- Carries a mower's blade motor; slides 20 mm up or down.
- Datum: motor's mounting face on the spindle axis; z up, x forward.
- Motor: 72 mm across, 76 high, a 23.8 mm boss 2 mm below its face, M4 holes at 25 mm radius every 90° from x; its screws come from below, each on a bonded sealing washer 7 mm across.
- Below: lip seal 20 × 30 × 7 from z -10.5; blade guard against z -15.5, with four 4.2 mm screws at 34 mm radius, 45° off x.
- A rubber cuff grips 84 mm diameter from z -13.5 to -1.5.
- Guides: two linear bearings, 15 mm outside, 45 long, at x 90, y ±32, from z 71.5. Fixed stops meet it at z 116.5 there, and from below at x 76, y ±18.
- Lead nut: x 90, y 0, flange seat at z 81.5, body 12 mm, two 2.9 mm screws at y ±9.5.
- Loads: 2 kg hanging on the spindle axis, 200 N at the nut.
- Wet outside; 20,000 a year.

The part has to hold a spindle upright from guides 90 mm away, so stiffness decides. I mould it in glass-filled PA6 as a deep cup with one arm.

The cup's wall is about 3.4 mm, with 2.8 mm of air round the motor at its face. The floor is 3.5 mm thick under the motor. Below it stand the seal's seat and four bosses for the guard, so the only openings to the wet side are the sealed spindle and the motor's screw holes.

The 2 kg load puts 20 × 90 = 1,800 N mm on the arm. Two upright ribs, 2.8 mm thick, run from the cup's wall to the bearing sleeves and carry it as depth, not as plate thickness.

The sleeves are 22 mm across and as long as the bearings. Their 15.1 mm bores are finished together after moulding, because bearings that are not parallel would bind. The bearings are then bonded in.

The part in build123d (millimetres):

```python
"""Motor cup. The motor's mounting face, the brief's datum, lies at z = 87.5 here: take 87.5 off a height to get the brief's."""

import math
from build123d import *

SUB = Mode.SUBTRACT
SIDES = (-1, 1)


def tan(degrees):
    return math.tan(math.radians(degrees))


def polar(r, degrees):
    return r * math.cos(math.radians(degrees)), r * math.sin(math.radians(degrees))


def both(points):
    """Each point and its twin across the middle plane."""
    return [(p[0], s * p[1], *p[2:]) for p in points for s in SIDES]


def whole(half):
    """An outline from its left half; points on the middle plane stand once."""
    return [*half, *[(p[0], -p[1], *p[2:]) for p in half[::-1] if p[1]]]


def shifted(points, by):
    """An anticlockwise outline of (x, y, corner radius), moved outward."""
    out = []
    for a, p, b in zip([points[-1], *points], points, [*points[1:], points[0]]):
        u, v = Vector(p[0] - a[0], p[1] - a[1]).normalized(), Vector(b[0] - p[0], b[1] - p[1]).normalized()
        step = Vector(u.Y + v.Y, -u.X - v.X) * (by / (1 + u.dot(v)))
        radius = p[2] if len(p) > 2 else 0
        out.append((p[0] + step.X, p[1] + step.Y, max(radius + math.copysign(1, u.cross(v).Z) * by, 0.3) if radius else 0))
    return out


def outline(points, by=0.0, z=0.0):
    """The closed wire through (x, y, corner radius), moved outward by some millimetres, at a height."""
    turn = sum(a[0] * b[1] - b[0] * a[1] for a, b in zip(points, [*points[1:], points[0]]))
    points = shifted(points if turn > 0 else points[::-1], by)
    corners = []
    for a, p, b in zip([points[-1], *points], points, [*points[1:], points[0]]):
        here = Vector(p[0], p[1], z)
        u, v = (Vector(q[0] - p[0], q[1] - p[1]).normalized() for q in (a, b))
        half = math.radians(u.get_angle(v) / 2)
        back = p[2] / math.tan(half)
        corners.append((here + u * back, here + (u + v).normalized() * (p[2] / math.sin(half) - p[2]), here + v * back) if p[2] else (here, None, here))
    edges = []
    for (start, middle, end), following in zip(corners, [*corners[1:], corners[0]]):
        edges += [Edge.make_three_point_arc(start, middle, end)] if middle is not None else []
        edges += [Edge.make_line(end, following[0])] if (following[0] - end).length > 1e-6 else []
    return Wire(edges)


def prism(points, z0, z1, draft=0.0, by=0.0):
    """An outline drawn from z0 to z1; it narrows toward z1 by the draft, in degrees."""
    if not draft:
        return Solid.extrude(Face(outline(points, by, z0)), (0, 0, z1 - z0))
    return Solid.make_loft([outline(points, by, z0), outline(points, by - abs(z1 - z0) * tan(draft), z1)], ruled=True)


def across(points, y0=-400, y1=400, by=0.0, draft=0.0):
    """A side-view outline of (x, z, corner radius), drawn across from y0 to y1."""
    return prism(points, -y0, -y1, draft, by).transform_shape(Plane.XZ.reverse_transform)


def oblong(x0, x1, y0, y1, r=0):
    return [(x0, y0, r), (x1, y0, r), (x1, y1, r), (x0, y1, r)]


def block(x0, x1, y0, y1, z0, z1, draft=0.0, r=0):
    return prism(oblong(min(x0, x1), max(x0, x1), min(y0, y1), max(y0, y1), r), z0, z1, draft)


def post(x, y, z0, z1, d, draft=0.0):
    """A round post or hole of diameter d at z0, which narrows toward z1 by the draft."""
    seat = Plane((x, y, z0), x_dir=(1, 0, 0), z_dir=(0, 0, z1 - z0))
    return Solid.make_cone(d / 2, d / 2 - abs(z1 - z0) * tan(draft), abs(z1 - z0), seat) if draft else Solid.make_cylinder(d / 2, abs(z1 - z0), seat)


def lathe(points):
    """A half section of (radius, z, corner radius), turned about z."""
    return Solid.revolve(Face(outline(points)).transform_shape(Plane.XZ.reverse_transform), 360, Axis.Z)


def spun(shape, degrees):
    return shape.rotate(Axis.Z, degrees)


def rib(a, b, z0, z1, thick=2.0, draft=0.6):
    """A straight rib from a to b, of that thickness at its root z0."""
    length, angle = math.dist(a, b), math.degrees(math.atan2(b[1] - a[1], b[0] - a[0]))
    return spun(block(0, length, -thick / 2, thick / 2, z0, z1, draft), angle).translate((*a, 0))


def level(shape, z):
    """The edges that lie at a height."""
    return shape.edges().filter_by(lambda e: all(abs((e @ t).Z - z) < 1e-4 for t in (0, 0.5, 1)))


def blunt(solid, z, r):
    """A solid with its edges at that height rounded; cut from a moulding, it leaves round inside corners."""
    return solid.fillet(r, level(solid, z))


BOSS = 8.6
PILOT = 3.55
BOSS_S = 6.0
PILOT_S = 2.45
PIN_DRAFT = 0.55
COVE = 1.5
SEAL_SEAT = 29.8
CUP_FLOOR, CUP_R, GUARD_TOP, MOTOR_FACE = 84, 42, 72, 87.5
MOTOR_SCREWS, GUARD_SCREWS = [polar(25, a) for a in (0, 90, 180, 270)], [polar(34, a) for a in (45, 135, 225, 315)]
ARM_Z = 159
ARM_TOP = 162.5
SLEEVE_TOP = 204
GUIDE_X = 90
GUIDE_Y = 32
NUT_Z = 169
NUT_SCREWS = both([(0, 9.5)])
SLEEVE_BORE = 15.1

rods = both([(GUIDE_X, GUIDE_Y)])
nut_screws = [(GUIDE_X + x, y) for x, y in NUT_SCREWS]
with BuildPart() as p:
    add([post(0, 0, GUARD_TOP + 1.6, ARM_Z, 2 * CUP_R, -0.8), post(0, 0, ARM_Z, 186, 2 * CUP_R + 3.6, 0.6)])
    # the arm, with sleeves for the linear bearings and a seat for the lead nut
    add(prism(whole([(GUIDE_X + 13, GUIDE_Y + 12, 11), (0, GUIDE_Y + 12, 0)]), ARM_Z, ARM_TOP, 1))
    add([post(*q, ARM_Z + 1, SLEEVE_TOP, 22, 0.6) for q in rods] + [post(*q, ARM_Z + 1, NUT_Z, BOSS_S + 0.2, 0.6) for q in nut_screws])
    # coves where the arm leaves the cup
    add([lathe([(CUP_R, z - s), (CUP_R + 5, z - s), (CUP_R + 5, z), (r, z, COVE), (r - 0.2, z + 3 * s), (CUP_R, z + 3 * s)]) & block(0, 60, -GUIDE_Y - 4, GUIDE_Y + 4, ARM_Z - 4, ARM_TOP + 4)
         for z, s, r in ((ARM_Z, -1, CUP_R + 1.2), (ARM_TOP, 1, CUP_R + 1.8))])
    add([across([(26, ARM_Z), (26, 184), (GUIDE_X - 9, 198), (GUIDE_X - 9, ARM_Z)], s * (GUIDE_Y - 3), s * (GUIDE_Y + 3)) & rib((20, s * GUIDE_Y), (GUIDE_X, s * GUIDE_Y), ARM_Z + 1, 200, 2.8) for s in SIDES])
    add([blunt(post(0, 0, MOTOR_FACE, 187, 2 * CUP_R - 6.4, -0.8), MOTOR_FACE, COVE), blunt(post(0, 0, GUARD_TOP, CUP_FLOOR, 2 * CUP_R - 5, 0.6), CUP_FLOOR, COVE)], mode=SUB)
    # under the floor: the lip seal's seat and the guard's bosses
    add(post(0, 0, CUP_FLOOR + 1, CUP_FLOOR - 8, 36, 0.6))
    fillet(level(p.part, CUP_FLOOR).sort_by(SortBy.LENGTH)[0], COVE)
    add([post(*q, CUP_FLOOR + 1, GUARD_TOP, BOSS, 0.6) for q in GUARD_SCREWS])
    add([post(0, 0, CUP_FLOOR - 9, CUP_FLOOR, SEAL_SEAT), post(0, 0, CUP_FLOOR - 1, MOTOR_FACE + 1, 24), *[post(*q, CUP_FLOOR - 1, MOTOR_FACE + 1, 4.5) for q in MOTOR_SCREWS], *[post(*q, GUARD_TOP - 1, CUP_FLOOR + 1.8, PILOT, PIN_DRAFT) for q in GUARD_SCREWS]], mode=SUB)
    add([post(*q, ARM_Z - 1, SLEEVE_TOP + 1, SLEEVE_BORE) for q in rods] + [post(GUIDE_X, 0, ARM_Z - 1, NUT_Z + 1, 12.3, -0.6)] + [post(*q, NUT_Z + 1, ARM_Z - 1, PILOT_S, 0.6) for q in nut_screws], mode=SUB)

result = p.part
```
